Four of these run along the corners of a drone's battery box, 224 mm long, and hold its 2 mm panels together; the same piece should serve at every corner, which makes 600 a year. From the bar's middle, M3 screws arrive vertically at 60 and 96 mm either way, sideways at 0 and 76 mm either way, and lengthwise into the front end, and each reaches 6 mm into the bar. The upper two carry the box, with 2.7 kg of batteries and a 5 kg payload, through landings of 2 g.

At 2 g, batteries and payload pull with 7.7 x 9.81 x 2 = 151 N, shared by four vertical screws: 38 N each. Strength is no concern, so the bar is as small as its threads allow.

Stock 6.35 mm square gives an M3 screw two diameters of thread, and a screw that reaches in 6 mm doesn't come out on the far side. The bar is sawn to length, then drilled and tapped; no face needs milling.

Vertical and sideways holes lie at different stations, at least 16 mm apart, so they never meet. The front end's thread is 7.5 mm deep and stops 7 mm short of the nearest cross hole. Each corner uses only some of the holes, but one drilling pattern for all four saves sorting and a second jig.

The model, in FreeCAD:

```python
"""Box bar."""

import FreeCAD as App
import Part
from FreeCAD import Vector

M3 = 3
TAP_DEPTH = 7.5
BOX_L = 224
BAR = 6.35
HANGER_Y, HANG_Y, FLOOR_Y = 76, 60, 96
SIDE_SCREWS = (-HANGER_Y, 0, HANGER_Y)

UP = Vector(0, 0, 1)
RIGHT = Vector(1, 0, 0)
FORE = Vector(0, -1, 0)


def bore(place, way, diameter, depth):
    """A flat-bottomed hole below that place, as a solid to take away."""
    return Part.makeCylinder(diameter / 2, depth, place, way * -1)


bar = Part.makeBox(BAR, BOX_L, BAR, Vector(-BAR / 2, -BOX_L / 2, -BAR / 2))
holes = [bore(Vector(0, y, BAR), UP, M3, 2 * BAR) for y in (-FLOOR_Y, -HANG_Y, HANG_Y, FLOOR_Y)]
holes += [bore(Vector(BAR, y, 0), RIGHT, M3, 2 * BAR) for y in SIDE_SCREWS]
holes.append(bore(Vector(0, -BOX_L / 2, 0), FORE, M3, TAP_DEPTH))

result = bar.cut(holes)
Part.show(result)
```
